The rear end of a robot joint must shelter its drive electronics and carry a 17 x 30 x 7 bearing for the free cheek of the customer's fork, with up to 175 N across it in a knock. Measured back from the motor plate's face, which has a 51.92 mm rim 1 mm high and an equally high tongue, 30.8 mm wide, from the rim to the mounting side, a 49 mm board ends at 2.2 mm, two 6.3 mm capacitors reach 8 mm deep at 16.15 mm to each side and 8.55 mm away from the mounting side, wires loop out to 25.7 mm radius opposite that side, and a connector 29.9 mm wide reaches 8.3 mm and opens toward it. Six M4 x 20 screws on a 58 mm circle enter from behind, a 3 mm dowel locates the cover, and an M4 screw holds the bearing's cap. Build 300 a year; short length matters.

Pockets on both sides and an open channel make this a milling job, from 6061-T6 plate, black anodised. It is 11 mm deep, set by the tallest parts inside, and the bearing's boss stands out another 3.5 mm, so the plate must give 14.5 mm.

The well is 47 mm wide, with a 52 mm step that fits the motor plate's rim. The connector and the plate's tongue get a channel 31 mm wide, cut down to a 1 mm floor. The capacitors get local pockets 0.5 mm deep, which costs less length than a deeper well. The wires get one that widens the step to 27 mm radius.

The bearing is sunk 1.3 mm into the back on a 17 mm boss. It rests on a 20 mm shoulder that meets the inner ring only, and the recess round it is 31 mm wide so that the outer ring turns free. The price is a floor of 1.2 mm round the boss, and 0.7 mm where the capacitors' pockets overlap it. That is the place to watch in a load test.

The screws' heads sink into pockets 4.5 mm deep, so the fork's cheek can sweep past.

The model, in FreeCAD:

```python
"""Rear cover. Its back lies on z = 0 and its face for the motor plate on z = 11; the mounting side looks to -y."""

import math
import FreeCAD as App
import Part
from FreeCAD import Vector

METRIC = {2.5: (0.45, 2.05, 2.7, 4.5, 2.5, 2), 3: (0.5, 2.5, 3.4, 5.5, 3, 2.5), 4: (0.7, 3.3, 4.2, 7, 4, 3)}
DRILL_POINT = 140
TAP_LEAD = 3  # pitches drilled past a blind thread
MOUTH = 0.1  # countersink round a tapped hole
EDGE = 0.3
DOWEL_PLAY = 0.2
DOWEL_ROOM = 0.5
CASE_D = 65
FLAT, FLAT_BLEND = 30, 8
FRONT = 270
SCALLOP_ANGLES = [FRONT + side * a for a in (62, 118) for side in (-1, 1)]  # each runs out early, to leave a wall outside the screw holes beside it
SCALLOP_FLOOR, SCALLOP_R, SCALLOP_BLEND = 29.3, 35, 6
CASE_PCD = 58
CASE_ANGLES = [FRONT + side * a for a in (40, 90, 140) for side in (-1, 1)]
CASE_THREAD = 4
CASE_PILOT = 52
DOWEL_D, DOWEL_L = 3, 12
CASE_DOWEL_ANGLE, CASE_DOWEL_IN = 70, 4.5
PLATE_T = 5
CORNER_R = 2.5
WIRE_SLOTS = [(90, 13, 27), (180, 9, 24.5)]  # angle, width and outer radius of the slots for the motor's wires; the cover has only the first
WIRE_SLOT_IN = 13
COVER_H = 11
COVER_FLOOR, COVER_WELL_D, COVER_LEDGE = 2.8, 47, 5.5
POCKET_D, POCKET_H = 9, 4.5
HOOD_W, HOOD_FLOOR = 31, 1
HOOD_END, HOOD_RUN_OUT, HOOD_R = -16.5, -11, 3.5
IDLER_BEARING = (17, 30, 7)
IDLER_SUNK, IDLER_ROOM_D, IDLER_SEAT_D, IDLER_GAP = 1.3, 31, 20, 0.3
IDLER_BOSS_L = 3.5
CAP_THREAD = 4
CAP_SCREW_L = 8
CANS = [(side * 16.15, 8.55) for side in (-1, 1)]  # the two storage capacitors, 6.3 x 5.8
CAN_ROOM_D, CAN_ROOM_H = 7.6, 0.5


def polar(radius, angle):
    return Vector(radius * math.cos(math.radians(angle)), radius * math.sin(math.radians(angle)), 0)


def turned(points):
    """A solid of revolution round z from the corners (diameter, z) of its contour."""
    corners = [Vector(d / 2, 0, z) for d, z in points]
    face = Part.Face(Part.makePolygon(corners + corners[:1]))
    return face.revolve(Vector(0, 0, 0), Vector(0, 0, 1), 360)


def drill_depth(thread, depth):
    return depth + TAP_LEAD * METRIC[thread][0]


def point_length(diameter):
    return diameter / 2 / math.tan(math.radians(DRILL_POINT / 2))


def tapped_hole(thread, depth):
    """A countersunk tapped hole that goes down from z = 0, with its drilled end."""
    core, end = METRIC[thread][1], drill_depth(thread, depth)
    return turned([(0, 0), (thread + 2 * MOUTH, 0), (thread, -MOUTH), (thread, -depth), (core, -depth), (core, -end), (0, -end - point_length(core))])


def short_arc(centre, start, end):
    """The arc of less than half a turn round centre."""
    outward = (start + end) * 0.5 - centre
    middle = centre + outward * ((start - centre).Length / outward.Length)
    return Part.Arc(start, middle, end).toShape()


def case_outline():
    """The outline's face, drawn counterclockwise from the right end of the flat."""
    origin, radius = Vector(0, 0, 0), CASE_D / 2
    flat_x = math.sqrt((radius - FLAT_BLEND) ** 2 - (FLAT - FLAT_BLEND) ** 2)
    right, left = [Vector(x, FLAT_BLEND - FLAT, 0) for x in (flat_x, -flat_x)]
    to_case = radius / (radius - FLAT_BLEND)

    # the blends' centres lie this far round from the middle of their scallop
    reach = SCALLOP_FLOOR + SCALLOP_R
    inner = radius - SCALLOP_BLEND
    apart = SCALLOP_R + SCALLOP_BLEND
    turn = math.degrees(math.acos((inner ** 2 + reach ** 2 - apart ** 2) / (2 * inner * reach)))

    arcs = [(right, right * to_case)]  # centre and end of each arc
    for angle in sorted(SCALLOP_ANGLES, key=lambda a: (a - FRONT) % 360):
        scallop = polar(reach, angle)
        before, after = polar(inner, angle - turn), polar(inner, angle + turn)
        arcs += [
            (origin, polar(radius, angle - turn)),
            (before, scallop + (before - scallop) * (SCALLOP_R / apart)),
            (scallop, scallop + (after - scallop) * (SCALLOP_R / apart)),
            (after, polar(radius, angle + turn)),
        ]
    arcs += [(origin, left * to_case), (left, Vector(-flat_x, -FLAT, 0))]

    first = Vector(flat_x, -FLAT, 0)
    edges, start = [], first
    for centre, end in arcs:
        edges.append(short_arc(centre, start, end))
        start = end
    edges.append(Part.LineSegment(start, first).toShape())
    return Part.Face(Part.Wire(edges))


CASE_HOLES = [polar(CASE_PCD / 2, a) for a in CASE_ANGLES]
CASE_DOWEL = polar(CASE_PCD / 2, CASE_DOWEL_ANGLE)


def rounded_box(length, width, height, radius, corner):
    """A box with rounded upright edges."""
    box = Part.makeBox(length, width, height, corner)
    return box.makeFillet(radius, [e for e in box.Edges if e.BoundBox.ZLength > height / 2])


def wire_slot(angle, width, outer):
    slot = rounded_box(outer - WIRE_SLOT_IN, width, COVER_H, CORNER_R, Vector(WIRE_SLOT_IN, -width / 2, COVER_LEDGE))
    return slot.rotated(Vector(0, 0, 0), Vector(0, 0, 1), angle)


def hood_channel(end, floor):
    return rounded_box(HOOD_W, CASE_D / 2, COVER_H, HOOD_R, Vector(-HOOD_W / 2, end - CASE_D / 2, floor))


COVER_DOWEL_DEPTH = DOWEL_L - CASE_DOWEL_IN - PLATE_T + 2 * DOWEL_ROOM

journal, tip, room = IDLER_BEARING[0], -IDLER_BOSS_L, IDLER_SUNK + IDLER_GAP
cover = case_outline().extrude(Vector(0, 0, COVER_H))
well = [(0, COVER_FLOOR), (COVER_WELL_D, COVER_FLOOR), (COVER_WELL_D, COVER_LEDGE), (CASE_PILOT, COVER_LEDGE), (CASE_PILOT, COVER_H - EDGE), (CASE_PILOT + 2 * EDGE, COVER_H), (0, COVER_H)]
cover = cover.cut(turned(well))
for end, floor in ((HOOD_END, HOOD_FLOOR), (HOOD_RUN_OUT, COVER_FLOOR)):
    cover = cover.cut(hood_channel(end, floor))
cover = cover.cut(wire_slot(*WIRE_SLOTS[0]))  # room for the phase leads' loop
for x, y in CANS:
    cover = cover.cut(Part.makeCylinder(CAN_ROOM_D / 2, CAN_ROOM_H, Vector(x, y, COVER_FLOOR - CAN_ROOM_H)))
cover = cover.cut(Part.makeCylinder(IDLER_ROOM_D / 2, room))

boss = [(0, room), (IDLER_SEAT_D, room), (IDLER_SEAT_D, IDLER_SUNK), (journal, IDLER_SUNK), (journal, tip + EDGE), (journal - 2 * EDGE, tip), (0, tip)]
cover = cover.fuse(turned(boss)).removeSplitter()
cap_hole = tapped_hole(CAP_THREAD, CAP_SCREW_L).rotated(Vector(0, 0, 0), Vector(1, 0, 0), 180)
cover = cover.cut(cap_hole.translated(Vector(0, 0, tip)))

for point in CASE_HOLES:
    cover = cover.cut(Part.makeCylinder(POCKET_D / 2, POCKET_H, point))
    cover = cover.cut(Part.makeCylinder(METRIC[CASE_THREAD][2] / 2, COVER_H, point))
cover = cover.cut(Part.makeCylinder((DOWEL_D + DOWEL_PLAY) / 2, COVER_DOWEL_DEPTH, CASE_DOWEL + Vector(0, 0, COVER_H - COVER_DOWEL_DEPTH)))

result = cover.removeSplitter()
Part.show(result)
```
